A hinge pin on which a drone's folding arm turns between two plastic lugs. It is pushed in from above and must never work loose. Positions run down the hinge's axis from the top of the upper lug, in mm.

- Upper lug: 0 to 3.05. Arm: 3.2 to 13.2. Lower lug: 13.3 to 17.7.
- Bores: 3.9 in the lugs, 4.0 in the arm, which must turn freely. The upper lug's bore has a 90° countersink, 4.8 across at 0.47.
- A flat cover lies on the upper lug, at 9° to square with the axis. Nothing may stand above the lug.
- A hard landing puts 20 N on the arm, 120 from the axis.
- The plastic of the lugs yields at about 40 MPa.
- Dry outdoor use, folded by hand. 100,000 a year.

At 3.95 mm the shank grips the lugs' bores by 0.05 mm and leaves the arm's bore 0.05 mm of play, so only the arm turns.

The length comes from the seats. The landing load makes 20 x 120 = 2,400 N·mm, which the two lugs take as a couple about 13.3 mm apart, or 180 N each. The pin carries this easily: 180 N over 12.3 mm² is 15 MPa in shear, and even on a 3 mm lever it bends the pin to only 180 x 3 / 6.05 = 89 MPa. The plastic is the limit, so the pin uses nearly all the lugs' depth. At 17 mm long, with its head sunk about 0.5 mm, it stops just inside the lower lug. The upper seat is the shorter, about 2.15 mm, and sees 21 MPa.

The countersunk head is 4.8 mm across. It stops the pin at its depth, and even tilted by 9° its edge stays under the cover, which then keeps the pin in.

A headed shank in these numbers is cold-headed from soft steel wire and nickel-plated. A 0.2 mm chamfer leads the tip into the bores.

The model, in build123d:

```python
"""Front pin. z runs down the hinge's axis from the top of the head, which lies 0.47 mm below the top of the upper lug."""

from math import hypot, radians, tan
from build123d import *

PIN_D = 3.95
DETENT_SPRING = dict(wire=0.6, outer=3.8, active_coils=3.5, free_length=6.5, fitted_length=5.2)
FRONT_DETENT_SPRING = dict(DETENT_SPRING, active_coils=7.5, free_length=11.5, fitted_length=7.7)
ARMS = {
    "front": dict(pivot=(36, -31, 44.6), lean=9, under=7.2, heading=-25, length=106, pod=30, swing=1, fold=113.6, window=118, pin=(5.5, -11.5), head=4.8, lamp=(50, 75, -1), cover=14.5, screw=46, spring=FRONT_DETENT_SPRING,
                  rows=[(0, -5.6, 3.5, None, None), (11, -6.2, 3.5, None, None), (13, -6.2, 3.5, 34.2, None), (20, -6.2, 3.6, 34.1, None), (25, -6.3, 6.8, 34, 47.6),
                        (88, -6.4, 5.2, 33.1, 47), (95, -5.8, 5.2, 30.3, 45), (97, -5.8, 5.2, 30.3, 45)]),
    "rear": dict(pivot=(36, 66.5, 38.4), lean=11, under=4.4, heading=21.5, length=113, pod=24.8, swing=-1, fold=109, window=114, pin=(-8.9, 4.8), head=5.6, lamp=(55, 80, 1), cover=14, screw=51, spring=DETENT_SPRING,
                 rows=[(0, -4.4, 5, None, None), (16, -4.4, 5.6, None, None), (23, -5.2, 6.6, 29.8, 41.6), (30, -5.2, 6.8, 29.2, 41.6),
                       (95.5, -5, 7.4, 27, 42), (102, -5, 6, 25.1, 39.8), (104, -5, 6, 25.1, 39.8)]),
}


def slope(degrees):
    return tan(radians(degrees))


def profile(corners, inset=0):
    """A face from corners (u, v) or (u, v, radius), with its outline moved in by inset."""
    turning = sum(a[0] * b[1] - a[1] * b[0] for a, b in zip(corners, corners[1:] + corners[:1]))
    corners, marks = corners if turning > 0 else corners[::-1], []
    for before, here, after in zip(corners[-1:] + corners[:-1], corners, corners[1:] + corners[:1]):
        into, out = ((Vector(q[:2]) - Vector(p[:2])).normalized() for p, q in ((before, here), (here, after)))
        at = Vector(here[:2]) + Vector(-into.Y - out.Y, into.X + out.X) * (inset / (1 + into.dot(out)))
        if len(here) > 2 and here[2]:
            r = max(here[2] - inset * (1 if into.cross(out).Z > 0 else -1), 0.15)
            reach = r * slope(into.get_angle(out) / 2)
            marks.append((at - into * reach, at + (out - into).normalized() * (hypot(r, reach) - r), at + out * reach))
        else:
            marks.append((at,))
    edges = []
    for here, after in zip(marks, marks[1:] + marks[:1]):
        if len(here) > 1:
            edges.append(Edge.make_three_point_arc(*here))
        edges.append(Edge.make_line(here[-1], after[0]))
    return Face(Wire(edges))


def pin_length(arm):
    return round(abs(arm["pin"][1] - arm["pin"][0]), 1)


def pin_profile(arm):
    r, head, length = PIN_D / 2, arm["head"] / 2, pin_length(arm)
    return [(0, 0), (head, 0), (r, head - r), (r, length - 0.2), (r - 0.2, length), (0, length)]


arm = ARMS["front"]

with BuildPart() as pin:
    with BuildSketch(Plane.XZ):
        add(profile(pin_profile(arm)))
    revolve(axis=Axis.Z)

result = pin.part
```
